An arm tube of a spraying drone is clamped between two flat plates. This part is one half of the clamp, and the same part has to serve above and below the tube: eight per machine, 40,000 a year.

Measure from the body's centre along the tube's axis. The tube is 35 mm outside with a 1 mm wall, begins at 88 mm, and has a 4.2 mm hole through top and bottom at 112 mm. The plates' inner faces lie 20.5 mm above and below the axis. M4 bolts run through both plates at 96 and 128 mm, 23 mm to each side. Two M4 studs rise from the lower plate at 112 mm, 25 mm to each side; with nuts they must hold the tube before the upper plate goes on. A rubber seal begins at 141 mm.

The tube lifts with 100 N, 700 mm out. If one rotor stops, it also twists with 14.5 N m.

At 40,000 a year, a half-round cradle with bosses is a die-casting job. I use aluminium A380 and core all the bolt holes, so nothing needs drilling.

The cradle is about 41 mm long with a 2.5 mm wall. Its face stops 0.4 mm short of the tube's axis. Two halves thus leave a 0.8 mm gap, and the bolts squeeze the tube, not the halves.

Lift bends the joint with 100 N × 588 mm = 59 N m. Over the 32 mm between bolt rows that is 1.8 kN, or 0.9 kN a bolt. Each bolt has a full-height 9.4 mm boss, and a 3.8 mm rib joins each pair under the cradle.

A tapered 4.1 mm peg enters the tube's hole. Twist puts 14.5 N m / 17.5 mm = 830 N on two pegs, about 33 MPa in shear each, before friction helps.

Lugs at the middle, ending 6 mm from the axis, take the studs and their nuts.

The part in CadQuery (millimetres):

```python
"""Arm saddle. Half a tube clamp; two stand face to face between the centre plates."""

import cadquery as cq

CAST_DRAFT = 3
M4_CLEAR = 4.5
INNER_D = 35
SADDLE_FROM, SADDLE_TO, SADDLE_H, SADDLE_GAP = 90, 134, 20.5, 0.4
SADDLE_BOLTS, SADDLE_BOLT_Y, PEG_R = (96, 128), 23, 112
SADDLE_STUD_Y = 25
SADDLE_LUG = 6

SIDES = (-1, 1)
DOWN = cq.Plane(origin=(0, 0, 0), xDir=(1, 0, 0), normal=(0, 0, -1))

bolts = [(x, side * SADDLE_BOLT_Y) for x in SADDLE_BOLTS for side in SIDES]
studs = [(PEG_R, side * SADDLE_STUD_Y) for side in SIDES]

tube = (
    cq.Workplane("YZ")
    .workplane(offset=SADDLE_FROM)
    .circle(INNER_D / 2 + 2.5)
    .extrude(SADDLE_TO - SADDLE_FROM)
)
body = (
    cq.Workplane("XZ")
    .polyline([(SADDLE_FROM + 1.3, 0), (SADDLE_FROM + 2, -SADDLE_H), (SADDLE_TO - 2, -SADDLE_H), (SADDLE_TO - 1.3, 0)])
    .close()
    .extrude(30, both=True)
    .intersect(tube)
)

# Bolt ribs and bosses
ribs = (
    cq.Workplane(DOWN)
    .pushPoints([(x, 0) for x in SADDLE_BOLTS])
    .rect(3.8, 2 * SADDLE_BOLT_Y)
    .extrude(SADDLE_H, taper=1.5)
)
bosses = cq.Workplane(DOWN).pushPoints(bolts).circle(9.4 / 2).extrude(SADDLE_H, taper=1.5)
bolt_holes = (
    cq.Workplane("XY", origin=(0, 0, -SADDLE_H))
    .pushPoints(bolts)
    .circle((M4_CLEAR - 0.1) / 2)
    .extrude(SADDLE_H, taper=-1.5)
)
body = body.union(ribs).union(bosses).cut(bolt_holes)

# Stud lugs
lug_outline = cq.Sketch().rect(10, 2 * SADDLE_STUD_Y + 10).vertices().fillet(4.5)
lugs = (
    cq.Workplane(DOWN)
    .center(PEG_R, 0)
    .placeSketch(lug_outline)
    .extrude(SADDLE_LUG, taper=CAST_DRAFT)
)
stud_holes = (
    cq.Workplane("XY", origin=(0, 0, -SADDLE_LUG))
    .pushPoints(studs)
    .circle(4.2 / 2)
    .extrude(SADDLE_LUG, taper=-CAST_DRAFT)
)
body = body.union(lugs).cut(stud_holes)

# Gap between the halves, then the tube's bore
gap = (
    cq.Workplane("XY", origin=(PEG_R, 0, -SADDLE_GAP))
    .rect(100, 100)
    .extrude(SADDLE_H)
)
bore = cq.Workplane("YZ").circle(INNER_D / 2).extrude(SADDLE_TO)
body = body.cut(gap).cut(bore)

# Peg
peg = (
    cq.Workplane("XY", origin=(PEG_R, 0, -INNER_D / 2 - 0.5))
    .circle(4.1 / 2)
    .extrude(2, taper=5)
)

result = body.union(peg)
```
